The ankle of a squatting figure turns in a small fork on top of a fixed steel post. Design that fork; one is needed a year.

Everything is measured from the ankle's axis, which runs side to side. The joint is a rod end on an M8 bolt. Its ball is 12 mm wide, its eye 24 mm across and 9 mm wide, and its shank points up the shin, which leans forward between about 8° and 42°.

The post's top is 27.7 mm below. It is an 18 mm hexagon with an M6 thread in its centre, 16 mm deep, and a 3 mm spring pin standing 4 mm proud, 6.5 mm behind the centre. The foot surrounds the post, so the fork can be fastened only from above, with the rod end swung aside.

Expect 400 N along the shin and 100 N sideways. Painted, indoors, visible.

Access from above settles the layout: the screw goes down through the floor of the slot. An M6 button head fits in an 11 mm counterbore, 3.5 mm deep, inside a slot 12.2 mm wide. That width also gives the ball 0.2 mm of play until its bolt draws the cheeks in.

The floor is 13 mm below the axis, 1 mm clear of the eye. It leaves 14.7 mm of solid base, 11.2 mm of it under the screw's head, so a 20 mm screw enters the post by 8.8 mm. A 3 mm hole in the underside, 4.5 mm deep, takes the pin and stops the fork from turning.

I mill it from S235, 19 mm wide and 24 mm deep, with 8 mm radii on top. The cheeks are 3.4 mm thick. If one alone took the 100 N, 13 mm above the floor, it would see 28 MPa.

Tightening the ankle's bolt asks more of them. Each cheek bends in by 0.1 mm over the same 13 mm, which would be 3 × 210,000 × 0.1 × 1.7 / 13² = 630 MPa if it stayed elastic, and S235 yields at 235 MPa. So the cheeks take a slight set when the bolt is first drawn tight. That needs about 1.3 kN, little for an M8 bolt, and the strain of about 0.3% does mild steel no harm.

CAD program (build123d, mm):

```python
"""Right ankle fork."""

import math
from build123d import *

TUBE = 40
STAGE_Z = 8  # the stage's face; the anchor bolts reach down to z = 0 in its M8 inserts
BASE_H = 25
BASE_TOP = STAGE_Z + BASE_H
DOWEL_D = 3
DOWEL_OUT = 4.5
FOOT_PLATE_T = 3
SOLE_Z = BASE_TOP + FOOT_PLATE_T
BLOCK_H = 30
CARRIAGE_T = 6
CARRIAGE_BACK = -TUBE / 2 - BLOCK_H
HIP_Z = 645
HIP_STAND = 13
PIVOT_HOLE = 8.1  # for the M8 bolts of hips and ankles
BALL_PLAY = 0.2  # beside the ball of a rod end, until its bolt is drawn tight
HIP_Y = CARRIAGE_BACK - CARRIAGE_T - HIP_STAND
ANKLE_X = 107
SETBACK = 12  # the knee's axle lies behind the limb's axis
PLATE_Z, PLATE_T = 79, 3
THIGH_X = 26
PIVOT = (-20, 291)  # y, z of the cylinder's rear pin
CORE_FLANGE_T = 2
RIGHT_CLEVIS = (50, -47)
CLEVIS_SHIFT = 2
PYRAMID_TOP = 17.5
PYRAMID_H = 12
PYRAMID_TAPER = 14
PYRAMID_ROOT = PYRAMID_TOP - 2 * PYRAMID_H * math.tan(math.radians(PYRAMID_TAPER))
DOME_DEPTH = 22
GRIP_Z, SET_SCREW_TIP = 7.5, 3.4
RECEIVER_L = 22
TUBE_SEAT_Z = 16
PLUG_HEAD_R = 10.3
LOCK_TOP, LOCK_LOW = 23.5, -17
LEAD_IN = 0.5
FORK_W, FORK_D, FORK_R, FORK_OVER, FORK_UNDER = 19, 24, 8, 11, 13
FORK_SINK, FORK_DOWEL_Y = (11, 3.5), 6.5  # the fork is screwed to its post from above
FOOT_H = 72
ANKLE_POST_OVER = 0.3
ANKLE_POST_TOP = SOLE_Z + FOOT_H + ANKLE_POST_OVER
REAR_CAP = 15
SHOULDER = 171
PORTS_Z, PORT_SEAT = (REAR_CAP + 9, SHOULDER - 9), 16.5
THROTTLE_AXIS = 13
THROTTLE_REACH = 38
THROTTLE_TURN = 12  # outward, toward the hoses' loops
CHECK_X = 15
CHECK_TOP = 24
ELBOW_TURNS = (137, 35)
PORT_TEE_H, PORT_TEE_AXIS, PORT_TEE_REACH = 24, 11, 14  # in the cap's port, under the throttle; its branch takes the relief valve
SMALL_EYE = dict(bore=8, ball=15.88, ball_w=12, eye=24, eye_w=9, shank=42)  # M8 male rod end, ISO 12240-4 K
UP = (Align.CENTER, Align.CENTER, Align.MIN)


def aim(at, way, x_dir=None):
    """A place at a point, with its z along a direction."""
    return Location(Plane(at, x_dir=x_dir, z_dir=way))


def drill(at, way, d, depth, pointed=False):
    """What a drill takes out, from a point along a direction."""
    with BuildPart(mode=Mode.PRIVATE) as hole:
        with Locations(aim(at, way)):
            Cylinder(d / 2, depth, align=UP)
            if pointed:
                with Locations((0, 0, depth)):
                    Cone(d / 2, 0, 0.3 * d, align=UP)
    return hole.part


def outline(*points):
    """A closed face through points (u, v); a third number rounds that corner."""
    with BuildSketch(mode=Mode.PRIVATE) as sketch:
        with BuildLine():
            Polyline([p[:2] for p in points], close=True)
        make_face()
        for p in points:
            if len(p) > 2:
                fillet(sketch.vertices().sort_by_distance((*p[:2], 0))[0], p[2])
    return sketch.sketch


def turned(*points):
    """A solid about z through points (r, z); a third number makes the way to that point an arc of this radius."""
    with BuildPart(mode=Mode.PRIVATE) as part:
        with BuildSketch(Plane.XZ):
            with BuildLine():
                for a, b in zip(points, points[1:] + points[:1]):
                    RadiusArc(a[:2], b[:2], b[2]) if len(b) > 2 else Line(a[:2], b)
            make_face()
        revolve(axis=Axis.Z)
    return part.part


def prism(sketch, plane, length):
    """A sketch drawn out equally to both sides of a plane."""
    with BuildPart(mode=Mode.PRIVATE) as part:
        with BuildSketch(plane):
            add(sketch)
        extrude(amount=length / 2, both=True)
    return part.part


CLEARANCE = {4: 4.5, 5: 5.5, 6: 6.6, 8: 9}


def axle_bore(at, d, wide):
    """A cross bore, countersunk at both mouths."""
    half = [(d / 2, wide / 2 - LEAD_IN), (d / 2 + LEAD_IN + 1, wide / 2 + 1), (0, wide / 2 + 1)]
    return aim((0, *at), (1, 0, 0)) * turned(*((r, -z) for r, z in reversed(half)), *half)


GRIP_R = PYRAMID_ROOT / 2 + GRIP_Z * math.tan(math.radians(PYRAMID_TAPER))
SET_SCREW_AXES = [Rot(0, 0, 90 * k) * Pos(GRIP_R, 0, GRIP_Z) * Rot(0, 90 + PYRAMID_TAPER, 0) for k in range(4)]
PLUG_ROOT_R = PLUG_HEAD_R - PYRAMID_H * math.tan(math.radians(PYRAMID_TAPER))
FORK_GAP = SMALL_EYE["ball_w"] + BALL_PLAY


def fork_side(leg):
    return outline((-FORK_D / 2, -leg.fork_h), (FORK_D / 2, -leg.fork_h), (FORK_D / 2, FORK_OVER, FORK_R), (-FORK_D / 2, FORK_OVER, FORK_R))


def point(place, *at):
    return (place * Pos(*at)).position


def way(place, *along):
    return point(place, *along) - place.position


class Leg:
    """One leg in the crouch, worked out from its lengths between hip and ankle."""

    def __init__(self, side, thigh_l, shin_l, ankle, top, low, clevis, plug_z, shift):
        self.side, self.ankle, self.clevis, self.shift, self.plug_z = side, ankle, clevis, shift, plug_z
        self.stub_l = PLATE_Z - PLATE_T - top - RECEIVER_L
        self.tube_top = low - TUBE_SEAT_Z - CORE_FLANGE_T
        self.tube_l = shin_l - plug_z - TUBE_SEAT_Z + self.tube_top
        self.fork_h = ankle[1] - ANKLE_POST_TOP
        dome = low + DOME_DEPTH
        align = Pos(0, 0, dome) * Rot(0, -side * math.degrees(math.atan2(shift, dome - clevis[1])), 0) * Pos(0, 0, -dome)
        end = point(align, 0, 0, -shin_l)
        self.x = side * ANKLE_X - end.X
        upper, lower = math.hypot(thigh_l, SETBACK), math.hypot(end.Z, SETBACK)
        self.links, span = (upper, lower), math.dist((HIP_Y, HIP_Z), ankle)
        lean = math.acos((lower**2 + span**2 - upper**2) / (2 * lower * span)) - math.atan2(HIP_Y - ankle[0], HIP_Z - ankle[1])
        self.knee = Vector(self.x, ankle[0] - lower * math.sin(lean), ankle[1] + lower * math.cos(lean))
        self.hip = Vector(self.x, HIP_Y, HIP_Z)
        slope = math.atan2(HIP_Y - self.knee.Y, HIP_Z - self.knee.Z) + math.asin(SETBACK / upper)
        self.thigh = Pos(self.knee) * Rot(-math.degrees(slope), 0, 0) * Pos(0, -SETBACK, 0)
        self.knee_low = Pos(self.knee) * Rot(math.degrees(lean + math.asin(SETBACK / lower)), 0, 0) * Pos(0, -SETBACK, 0)
        self.shin = self.knee_low * align
        self.foot = Pos(side * ANKLE_X, ankle[0], SOLE_Z)
        self.post = Pos(side * ANKLE_X, ankle[0], ANKLE_POST_TOP)
        self.fork = Pos(side * ANKLE_X, *ankle)
        self.seat = self.shin * Pos(0, 0, low - TUBE_SEAT_Z)
        self.hip_eyes = [self.thigh * Pos(x, 0, thigh_l) for x in (-THIGH_X, THIGH_X)]
        self.ankle_eye = self.shin * Pos(0, 0, -shin_l) * Rot(180, 0, 0)
        self.receiver = self.thigh * Pos(0, 0, top)
        self.low_pyramid = self.knee_low * Pos(0, 0, low) * Rot(180, 0, 0)
        self.clamp = self.shin * Pos(0, 0, low) * Rot(180, 0, 0) * Rot(0, 0, 90 + 90 * side)
        self.adapter = self.shin * Pos(0, 0, plug_z - shin_l)
        self.bolt = self.shin * Pos(0, *clevis)
        self.ball = self.bolt * Pos(-side * shift, 0, 0)
        self.pivot = point(self.thigh, 0, *PIVOT)
        self.reach = (self.ball.position - self.pivot).length
        self.cylinder = aim(self.pivot, self.ball.position - self.pivot, (1, 0, 0))
        self.port_tee, rod_port = (self.cylinder * Pos(0, PORT_SEAT, z) * Rot(-90, 0, 0) * Rot(0, 0, 90) for z in PORTS_Z)
        self.relief = self.port_tee * Pos(PORT_TEE_REACH, 0, PORT_TEE_AXIS) * Rot(0, 90, 0)
        self.throttles = [port * Rot(0, 0, -side * THROTTLE_TURN) for port in (self.port_tee * Pos(0, 0, PORT_TEE_H), rod_port)]
        self.elbows = [place * Pos(CHECK_X, 0, CHECK_TOP) * Rot(0, 0, side * turn) for place, turn in zip(self.throttles, ELBOW_TURNS)]
        self.tees = [place * Pos(THROTTLE_REACH, 0, THROTTLE_AXIS) * Rot(0, 90, 0) * Rot(0, 0, turn) for place, turn in zip(self.throttles, (90 * side, 180))]

    def set_screws(self):
        """The tips of the twelve set screws, each run in until it bears on its pyramid."""
        tips = [self.receiver * axis for axis in SET_SCREW_AXES]
        for axis in SET_SCREW_AXES:
            screw = self.clamp * axis
            face = max((self.low_pyramid * a for a in SET_SCREW_AXES), key=lambda f: way(f, 0, 0, 1).dot(way(screw, 0, 0, 1)))
            cos = way(face, 0, 0, 1).dot(way(screw, 0, 0, 1))
            tips.append(screw * Pos(0, 0, ((face.position - screw.position).dot(way(face, 0, 0, 1)) + SET_SCREW_TIP * math.sqrt(max(1 - cos**2, 0))) / cos))
        return tips + [self.adapter * axis * Pos(0, 0, (PLUG_ROOT_R - PYRAMID_ROOT / 2) * math.cos(math.radians(PYRAMID_TAPER))) for axis in SET_SCREW_AXES]


RIGHT = Leg(1, thigh_l=433, shin_l=451, ankle=(-173, 136), top=LOCK_TOP, low=LOCK_LOW, clevis=RIGHT_CLEVIS, plug_z=33, shift=CLEVIS_SHIFT)
leg = RIGHT

with BuildPart() as fork:
    add(prism(fork_side(leg), Plane.YZ, FORK_W))
    with Locations((0, 0, -FORK_UNDER)):
        Box(FORK_GAP, FORK_D, 2 * FORK_UNDER, align=UP, mode=Mode.SUBTRACT)
    add(axle_bore((0, 0), PIVOT_HOLE, FORK_W), mode=Mode.SUBTRACT)
    with Locations((0, 0, -FORK_UNDER)):
        CounterBoreHole(CLEARANCE[6] / 2, FORK_SINK[0] / 2, FORK_SINK[1])
    add(drill((0, FORK_DOWEL_Y, -leg.fork_h), (0, 0, 1), DOWEL_D, DOWEL_OUT, True), mode=Mode.SUBTRACT)

result = fork.part
```
